An infrared emitter sits close to a receiver in a toy that senses hands. Light that leaks sideways or backwards would be taken for a hand, so this part must let it out at the front only.
- Emitter, measured from its back face: flange Ø3.8, 1 thick; body Ø3.0 to the lens tip at 5.2; two 0.5 square legs, 2.54 apart, leaving the back.
- Two of the three in each toy snap into a round-bottomed trough Ø4.8, 6.6 long between its end stops. Nibs 4.2 apart hold them down from 1.2 above the trough's axis. The front stop has a Ø3.6 opening.
- The third stands on a circuit board, its legs soldered, and passes through a Ø5.2 hole in the floor below the board.
- Fitted by hand, without glue. Indoor use.
- 600,000 a year.

Black silicone blocks the light and stretches, so the emitter holds itself and the sleeve gives way under the nibs. I compression mould it as a plain cup that parts at its mouth.

The outside is 4.8 mm, to fill the trough, and passes the floor's hole with 0.2 mm all round. A 3.6 mm bore stretches over the 3.8 mm flange and grips it. The wall is then 0.6 mm.

The back is closed by a 0.7 mm base with two holes of 0.4 mm. The square legs measure 0.7 mm across their corners but only 0.5 mm across their flats. In a hole of 0.6 mm only the corners would bite, and a slit of about 0.05 mm along each flat would let light out at the back. At 0.4 mm each flat pushes the silicone back by at least 0.05 mm, so that it presses there too. On the board, the same base sits between emitter and laminate.

At 6.4 mm long, the cup reaches 0.5 mm past the lens and shades it from the side, with 0.2 mm to spare between the trough's stops. A small bevel at the mouth helps the flange in.

CAD program (CadQuery, mm):

```python
"""Light sleeve. A black cup that covers an emitter's sides, flange and back, so that light leaves by its mouth only."""

import cadquery as cq

SLEEVE_D, SLEEVE_BORE, SLEEVE_L, SLEEVE_BASE, SLEEVE_HOLE_D = 4.8, 3.6, 6.4, 0.7, 0.4  # stretched over the emitter's flange and the flats of its legs
LEG_PITCH = 2.54

sleeve = (
    cq.Workplane("XY")
    .circle(SLEEVE_D / 2)
    .extrude(SLEEVE_L)
    .faces(">Z")
    .workplane()
    .hole(SLEEVE_BORE, SLEEVE_L - SLEEVE_BASE)
    .faces(">Z")
    .edges(cq.selectors.RadiusNthSelector(0))
    .chamfer(0.3)
    .faces("<Z")
    .workplane()
    .rarray(1, LEG_PITCH, 1, 2)
    .hole(SLEEVE_HOLE_D)
)

result = sleeve
```
